- Carries two of a delta robot's three mounts in the roof of a washed-down food cell.
- Datum: the beam's middle, x along it, z up.
- It is welded between two cross rails, 75 mm square tubes standing on a corner, with their axes at x = ±650 and z = 0. Another beam meets one of these rails from the far side.
- A round brace of 73 mm rises to the rail at x = −650, below z = 0, in that rail's vertical plane.
- The mounts are 710 mm apart, their middle up to 25 mm from the beam's. Their bolts hang 62 mm to one side of its axis.
- Worst load: 800 N down at each mount. Sag under 0.5 mm.
- No ledge may hold water.
- 30 a year.

The load is offset, so the beam must resist twist as well as bending: a closed tube. I take the rails' 75 mm square 304 tube and stand it on a corner too, so water runs off and the joints match.

With a 4 mm wall, I is 0.90 × 10⁶ mm⁴. Two loads of 800 N, about 300 mm from the supports, give 14 MPa and 0.27 mm of sag. A 2 mm wall would sag 0.5 mm, right at the limit.

The tube is sawn to 1,280 mm and both ends are coped on the mill round the cross rails. Its upper and lower edges lap over the rails' flanks and stop 10 mm short of their middles, which leaves room for the beam from the far side. At x = −650 the lower tip is cut back further, to 36.5 mm from the rail's middle. That is half the brace's width, so it stops at the brace's flank.

The cut is straight and the brace is round, so they touch along one line only, and beside it gaps of up to about 10 mm remain, too wide to weld shut. The bore there is a triangle 62 mm wide and 29 mm high, and left open it would let wash water into the tube. A 4 mm plate of 304 fills this triangle, flush with the cut, its upper edge bevelled to the rail's flank. It is welded to the tube and to the rail, and ground flush, before the brace goes in.

The model, in OpenSCAD:

```openscad
// Front beam.

$fn = 96;

POST_PITCH = 1300;
// square tube stood on a corner, so that water runs off
RAIL = 75;
RAIL_WALL = 4;
RAIL_R = 8;
BRACE_D = 73;
PLATE_T = 4;  // closes the bore beside the brace
BEAM_TIP = 10;  // a coped beam ends this far from the middle of a cross rail
BEAM_L = POST_PITCH - 2 * BEAM_TIP;

meets_brace = true;

module rounded_square(width, r) {
    offset(r = r) square(width - 2 * r, center = true);
}

module tube_section(width, wall, r) {
    difference() {
        rounded_square(width, r);
        rounded_square(width - 2 * wall, r - wall);
    }
}

difference() {
    union() {
        rotate([90, 0, 90])
            linear_extrude(height = BEAM_L, center = true)
                rotate(45) tube_section(RAIL, RAIL_WALL, RAIL_R);

        // the plate in the lower half of the bore; the coping trims it flush, and to the rail's flank
        if (meets_brace)
            translate([(BRACE_D - POST_PITCH) / 2 - PLATE_T, 0, 0])
                rotate([90, 0, 90])
                    linear_extrude(height = 2 * PLATE_T)
                        intersection() {
                            rotate(45) rounded_square(RAIL - RAIL_WALL, RAIL_R - RAIL_WALL / 2);
                            translate([-RAIL, -RAIL]) square([2 * RAIL, RAIL]);
                        }
    }

    // coped round the cross rails
    rotate([90, 0, 0])
        linear_extrude(height = 2 * RAIL, center = true)
            union() {
                for (x = [-POST_PITCH / 2, POST_PITCH / 2])
                    translate([x, 0]) rotate(45) rounded_square(RAIL, RAIL_R);

                // the lower tip stops at the side of a knee brace
                if (meets_brace)
                    translate([-(POST_PITCH + BRACE_D) / 2, -RAIL]) square([BRACE_D, RAIL]);
            }
}
```
